Needed: 800 seals a year for the round suction cups on which a cleaning robot hangs from wet, sunlit glass. Each fits under a flat metal back, 72 mm across with an upright rim 1.5 high, which stands 4 mm off the glass and has a 4.2 mm air port in its middle; a neighbouring cup passes 47 mm from the axis. At 75 kPa of vacuum the cup must pull at least 300 N, carry sideways and tipping load without the back touching the glass, and seal again at every step.

The seal must flex at each step and live in sun and water, which suits EPDM. Its section varies from a thin edge to solid pads, so it is compression moulded and bonded to the back.

The edge is 80 across, 7 mm short of the passing cup. Inside it the vacuum acts on π × 39² = 4,780 mm², which gives 358 N. The lip thins to 1 mm at its edge and hangs 3 mm below the glass plane when free, so it touches first and is bent back as the cup lands.

A soft lip alone can't carry tipping. Eighteen pads, 7 across and 2 high, stand on two rings and bear at 358 / 693 = 0.5 MPa. Air passes between them to an 8 mm hole at the port. A bead 1.5 thick wraps the back's rim and takes shear off the bond.

CAD program (FreeCAD, mm):

```python
"""Outer lip. Two rings of pads bear on the glass and take the tipping load; air passes between them."""

import math
import FreeCAD as App
import Part
from FreeCAD import Vector


def polar(r, angle):
    return r * math.cos(math.radians(angle)), r * math.sin(math.radians(angle))


def circle_of(r, count):
    return [polar(r, 360 * k / count) for k in range(count)]


CUP_D = 80
CUP_RIM = 4
SOLE_Z = 4
LIP_BEND = 3
LIP_BEAD = 1.5
LIP_EDGE, LIP_ROOT, LIP_PORT, PAD_D, PAD_H = 1, 2.5, 8, 7, 2


def at_z(points, z):
    return [Vector(x, y, z) for x, y in points]


def turned(profile):
    """Revolves (radius, z) points about Z."""
    points = [Vector(r, 0, z) for r, z in profile]
    face = Part.Face(Part.makePolygon(points + points[:1]))
    return face.revolve(Vector(0, 0, 0), Vector(0, 0, 1), 360)


def studs(places, d, length):
    return [Part.makeCylinder(d / 2, length, p) for p in places]


BACK_R = CUP_D / 2 - CUP_RIM
LIP_TOP = [(LIP_PORT / 2, SOLE_Z), (BACK_R, SOLE_Z), (BACK_R, SOLE_Z + LIP_BEAD), (BACK_R + LIP_BEAD, SOLE_Z + LIP_BEAD), (BACK_R + LIP_BEAD, LIP_ROOT), (CUP_D / 2, LIP_EDGE - LIP_BEND), (CUP_D / 2, -LIP_BEND)]
LIP_UNDER = [(CUP_D / 2 - LIP_EDGE, -LIP_BEND), (BACK_R - 0.5, PAD_H), (LIP_PORT / 2, PAD_H)]

lip = turned([*LIP_TOP, *LIP_UNDER])
lip = lip.multiFuse(studs(at_z(circle_of(25, 12) + circle_of(12, 6), 0), PAD_D, PAD_H))

result = lip.removeSplitter()
Part.show(result)
```
